The strip of guitar top just behind the soundhole is weak: a decorative ring is let into it, and the strings squeeze the top lengthwise with 700 N. This piece backs it from inside. From the hole's centre, the hole's radius is 49.5 mm and the ring's groove runs from 53.9 to 58.1 mm, 1 mm deep in 2.8 mm spruce. Two braces, each 8 mm wide, cross 74 mm behind the centre, and their legs spread forward at 40° to the crosswise line. The piece has to fit in the triangle between them and must not show at the hole's edge. 3,000 are needed a year.

Under the groove only 1.8 mm of top is left, so the cleat has to lie across it. It runs from 51 to 63 mm behind the hole's centre, which covers the groove on the centre line with 3 mm to spare in front and 5 behind, and keeps it 1.5 mm back from the hole's edge.

Its ends follow the braces with 0.1 mm of clearance. That makes it a trapezium, 42 mm wide at the front and 13.5 at the rear, which finds its own place between the legs at gluing.

Spruce matches the top's movement with the seasons, provided that its grain runs lengthwise like the top's, along the cleat's 12 mm. At 2.5 mm thick it then more than replaces the 1 mm that the groove removes. With the grain crosswise it would have about a tenth of the stiffness and make up for only 0.25 mm. It is a flat piece with straight edges, cut from thin board.

CAD program (OpenSCAD, mm):

```openscad
// Soundhole cleat. y runs from the neck joint toward the tail; the soundhole's centre is at y = 144.

$fn = 96;

X_Y = 218;
X_ANGLE = 40;
X_W = 8;
PATCH_T = 2.5;

function both_sides(half) =
    concat(half, [for (i = [len(half) - 1 : -1 : 0]) [-half[i][0], half[i][1]]]);

// How far the X braces' inner faces lie from the centre line at y.
function beside_x(y) =
    (abs(y - X_Y) - (X_W / 2 + 0.1) / cos(X_ANGLE)) / tan(X_ANGLE);

corners = both_sides([for (y = [195, 207]) [beside_x(y), y]]);
thick = PATCH_T;

linear_extrude(height = thick)
    polygon(corners);
```
